Behind a prosthetic ankle's shank, the lower calf needs a cover that completes the shape of two side covers and leaves the foot free to swing. Measured from the ankle axis, the common outer surface lies 49.5 mm behind at 21 mm up, 55 mm at 39 mm and 66 mm at 56 mm, with a half width of 25 to 27.5 mm; a crease then widens it to 30.8 mm at 60.5 mm up, 68 mm behind, and it goes on to 32.2 mm at 72 mm up, 72.5 mm behind; the side covers' edges, 1.25 mm thick where they overlap this part, run from 20 mm behind at 25 mm up, through 32.5 mm at 53 mm up, to 66 mm at 70 mm up. With the toe fully down, the foot's rear end rises to 13 mm up at 43 mm behind and the corners of its mount, 21.5 mm to either side, to 10.2 mm up at 21 mm behind, water has to drain out below, the device may fall 1 m, and 600 are built each year.

I mould it in PC-ABS with a 2.4 mm wall, tough enough for a drop and flush with its neighbours.

The side covers trap it, so it has no screws of its own. Its edge carries a lip 1.05 mm thick that reaches 2.3 mm under theirs, and about 1.4 mm in the middle of the back, where it is cut level at 75.2 mm up. Their 1.25 mm and this lip leave 0.1 mm of play in the wall thickness. The lip begins 18 mm up.

The lower edge climbs toward the heel, from 10 mm up near the sides to about 23 mm at the back. The foot's rear end, at 13 mm with the toe down, passes some 10 mm below it. Near the sides the foot comes closer: the corners of its mount pass about 0.7 mm from the edge. The same open edge lets water out.

The panel pulls off its core straight to the rear. The step at the lip is undercut in that direction, by some 0.7 mm at the back, so two slides that draw out to the sides shape it and the lip's outer face. The panel's edges lean slightly for their draft.

CAD program (build123d, mm):

```python
"""Rear panel."""

import functools
import math
from bisect import bisect
from itertools import accumulate
from build123d import *

WALL = 2.4
LAP = 2.5
SEAM_DRAFT = 0.014
WAIST = [(2, 25.1, -35.5, 38, 3, 2.35, 3.4), (12, 25.1, -32, 43, 3, 2.35, 3.4), (21, 25.2, -27.4, 49.5, 3, 2.4, 3.5), (30, 25.5, -25.6, 52, 4, 2.25, 3.4), (39, 26, -25.5, 55, 5, 2.15, 3.4), (48, 26.7, -25.7, 61, 6, 2.1, 3.4), (56, 27.5, -26, 66, 8, 2.05, 3.4)]
CREASE = (60.5, 30.8, -26.2, 68, 19, 2.1, 3.2)
CREASE_DROP, CREASE_RUN = 7, (-8, 10)  # the crease sinks toward the front, ahead of this panel
CALF = [(72, 32.2, -26.7, 72.5, 22, 2.1, 3.05), (86, 33.4, -27.4, 75.2, 24, 2.15, 2.95), (99, 34, -28.4, 75.5, 24, 2.2, 2.95), (112, 34.3, -29.2, 75.5, 24, 2.2, 2.95)]
REAR_SEAM = [(84, 79), (66, 70), (54, 64), (40, 57.8), (32.5, 53.3), (26.8, 46.8), (22.5, 36), (20.2, 25), (19.3, 16), (19.3, 8)]
REAR_LIP = [(20.2, 10), (25.5, 16), (33, 20.6), (43, 22.6), (62, 25)]
LAP_FROM = 18
REAR_TOP = 75.2


def upright(face):
    return face if face.normal_at().Z > 0 else -face


def region(curve, *corners):
    """A face bounded by a spline and straight lines through the corners."""
    run = [curve[-1], *corners, curve[0]]
    return upright(Face(Wire([Edge.make_spline([Vector(*p) for p in curve]), *(Edge.make_line(a, b) for a, b in zip(run, run[1:]))])))


def beside(curve, by):
    """The points of a curve, moved to its left."""
    ways = [(Vector(*b) - Vector(*a)).normalized() for a, b in zip([curve[0], *curve], [*curve[1:], curve[-1]])]
    return [(p[0] - by * w.Y, p[1] + by * w.X) for p, w in zip(curve, ways)]


def across(face, x0=-50, x1=50, lean=(0, 0)):
    """A side outline (y, z), extruded from x0 to x1; it may lean for draft, about the plane x = 30.8."""
    way = Vector(1, *lean)
    return Solid.extrude(Pos(way * (x0 - CREASE[1])) * (Plane.YZ.offset(CREASE[1]) * face), way * (x1 - x0))


def between(table, at):
    """Reads a table of (a, b) at a."""
    k = min(max(bisect([p[0] for p in table], at), 1), len(table) - 1)
    (a0, b0), (a1, b1) = table[k - 1], table[k]
    return b0 + (b1 - b0) * (at - a0) / (a1 - a0)


def section(half, front, rear, widest, full_front, full_rear, steps=8):
    """Points (x, y) of the right half of a level section, from front to rear; both ends lean for draft."""
    points = []
    for end, power in ((front, full_front), (rear, full_rear)):
        turns = [k * math.pi / 400 for k in range(201)]
        fine = [(x := half * math.sin(t) ** (2 / power), widest + (end - widest) * (1 - 0.02 * x / abs(end - widest)) * abs(math.cos(t)) ** (2 / power)) for t in turns]
        run = [0, *accumulate(math.dist(a, b) for a, b in zip(fine, fine[1:]))]
        quarter = [tuple(between(list(zip(run, column)), run[-1] * k / steps) for column in zip(*fine)) for k in range(steps + 1)]
        points += quarter[-2::-1] if points else quarter
    return points


def ring(points, height, whole=True):
    """The section as edges, at a height that may vary with y."""
    right = [Vector(x, y, height(y) if callable(height) else height) for x, y in points]
    ways = [Vector(way, 0.02, 0) * (b - a).length for way, a, b in ((1, *right[:2]), (-1, *right[-2:]))]
    edge = Edge.make_spline(right, ways, parameters=list(range(len(right))), scale=False)
    return Wire([edge, edge.mirror(Plane.YZ) if whole else Edge.make_line(right[-1], right[0])])


def lofted(*bands):
    """A solid from bands of sections; a crease lies where two bands meet."""
    faces = [face for band in bands for face in Shell.make_loft(band, ruled=len(band) == 2).faces()]
    solid = Solid(Shell([*faces, Face(bands[0][0]), Face(bands[-1][-1])]))
    return solid.fix() if solid.volume > 0 else Solid(solid.wrapped.Reversed()).fix()


@functools.cache
def skin(inset=0.0):
    """The shank's outer body, or one that lies inset under it."""
    rows = [*WAIST, CREASE, *CALF]
    wires = []
    for k, (z, half, front, rear, *rest) in enumerate(rows):
        a, b = rows[max(k - 1, 0)], rows[min(k + 1, len(rows) - 1)]
        w, f, r = (inset * math.hypot(1, (b[i] - a[i]) / (b[0] - a[0])) for i in (1, 2, 3))
        sink = CREASE_DROP * max(0, 1 - abs(z - CREASE[0]) / 36)
        level = z + inset * (0.4 * (k in (len(WAIST) - 1, len(WAIST))) + (k == len(rows) - 1) - (k == 0))

        def height(y):
            t = min(max((y - CREASE_RUN[0]) / (CREASE_RUN[1] - CREASE_RUN[0]), 0), 1)
            return level - sink * (1 - t * t * (3 - 2 * t))

        wires.append(ring(section(half - w, front + f, rear - r, *rest), height))
    step = len(WAIST)
    return lofted(wires[:step], wires[step - 1 : step + 1], wires[step:])


def drafted(face, lean):
    """A side outline across the shank, which leans for draft on either side."""
    right = across(face, 0, 48, lean)
    return right.fuse(right.mirror(Plane.YZ))


def behind_seam(by=0.0):
    curve = beside(REAR_SEAM, -by)
    return drafted(region(curve, (curve[-1][0], -5), (95, -5), (95, curve[0][1])), (SEAM_DRAFT / 2, -SEAM_DRAFT))


def block(x0=-60, x1=60, y0=-80, y1=120, z0=-40, z1=160):
    return Solid.make_box(x1 - x0, y1 - y0, z1 - z0, Plane((x0, y0, z0)))


LIP = 1.05


def under_rear_lip():
    return across(region(REAR_LIP, (REAR_LIP[-1][0], -9), (10, -9), (10, REAR_LIP[0][1])))


with BuildPart() as panel:
    add(skin())
    add(skin(WALL), mode=Mode.SUBTRACT)
    add(behind_seam(LAP), mode=Mode.INTERSECT)
    beyond = block(z0=0) - behind_seam()
    add([(beyond & block(z0=LAP_FROM)) - skin(WALL - LIP), beyond & block(z1=LAP_FROM)], mode=Mode.SUBTRACT)
    add([under_rear_lip(), block(z0=REAR_TOP)], mode=Mode.SUBTRACT)

result = panel.part
```
